Four of these antenna rods make a cage on top of a satellite and radiate at 137 MHz. A network below each set tunes out what the length leaves over, so the length is not critical, but the four must be alike.

Take the rod's seat as the datum, 226 mm from the satellite's axis. There it stands upright in an insulator with a 10.1 mm bore, 20 mm deep, where a sprung contact enters the rod's end and needs a 5 mm bore. A set screw holds it.

At the top the rod is bonded in a saddle with a 10.1 mm eye, 13 mm long. The saddle's centre is 72.7 mm from the axis and 387 mm above the seat, and its eye slopes up toward the axis at 45°.

At launch, count on 20 N sideways, 230 mm up. The rod then lives in vacuum and sun. Yearly need: 64.

The contact wants a 5 mm bore and the insulator takes 10 mm, so the rod is a 10 mm tube with a 2.5 mm wall. Aluminium 5052-H32 conducts well and bends cold. At the foot, 20 × 230 = 4,600 N mm on a section modulus of 92 mm³ gives 50 MPa, about a quarter of its yield.

The foot must be upright and the head must lie at 45°, which sets the two ends. The rod rises straight for 28 mm, more than the insulator's 20 mm, before the first bend. It then leans in 7° and turns by another 38° into the saddle's line, 262 mm above the seat. Both bends have a 50 mm radius, five times the diameter, so one former does both and the thick wall keeps its shape.

The rod ends 10 mm past the saddle, at radius 61 mm. Its length is about 456 mm. Paint covers it except in the bore, on the lowest 20 mm and on the top 23 mm: insulator and saddle leave only 0.05 mm all round, and the saddle's glue must hold on bare metal.

CAD program (FreeCAD, mm):

```python
"""Inner rod."""

import math

import FreeCAD as App
import Part
from FreeCAD import Vector

PLATE = 4.76
WALL_TOP = 1390
HEAD_RING_T = 16
DOME_Z = WALL_TOP + HEAD_RING_T
STANDOFF_H = 7
SHIM_T = 2
UPPER_Z = DOME_Z + SHIM_T + STANDOFF_H
TOP_Z = UPPER_Z + PLATE
AERIAL_D = 10
AERIAL_WALL = 2.5
INNER_BEND = 50
INNER_R, INNER_KNEE_Z, INNER_LEAN, INNER_KINK_Z, INNER_END, CROWN_SLOPE = 226, 1478, 7, 1709, 61, 45
INNER_SOCKET = dict(stud=10, stud_l=15, foot=22, neck=32, h=32, flange=42)
AERIAL_SEAT = 5
INNER_CAP_Z = TOP_Z + INNER_SOCKET["h"]
INNER_KINK_R = INNER_R - (INNER_KINK_Z - INNER_KNEE_Z) * math.tan(math.radians(INNER_LEAN))


def aerial_path(r, z, points, bend):
    corners = [Vector(0, 0, 0)] + [Vector(x - r, 0, y - z) for x, y in points]
    edges = []
    start = corners[0]
    for before, corner, after in zip(corners, corners[1:], corners[2:]):
        u = (before - corner).normalize()
        v = (after - corner).normalize()
        half = u.getAngle(v) / 2
        setback = bend / math.tan(half)
        arc_start = corner + u * setback
        arc_end = corner + v * setback
        arc_mid = corner + (u + v).normalize() * (bend / math.sin(half) - bend)
        edges.append(Part.LineSegment(start, arc_start).toShape())
        edges.append(Part.Arc(arc_start, arc_mid, arc_end).toShape())
        start = arc_end
    edges.append(Part.LineSegment(start, corners[-1]).toShape())
    return Part.Wire(edges)


def inner_rod_path():
    rise = (INNER_KINK_R - INNER_END) * math.tan(math.radians(CROWN_SLOPE))
    return aerial_path(INNER_R, INNER_CAP_Z - AERIAL_SEAT, [(INNER_R, INNER_KNEE_Z), (INNER_KINK_R, INNER_KINK_Z), (INNER_END, INNER_KINK_Z + rise)], INNER_BEND)


path = inner_rod_path()
d = AERIAL_D
thickness = AERIAL_WALL

outer = path.makePipeShell([Part.Wire(Part.makeCircle(d / 2))], True, False)
bore = path.makePipeShell([Part.Wire(Part.makeCircle(d / 2 - thickness))], True, False)

result = outer.cut(bore)
Part.show(result)
```
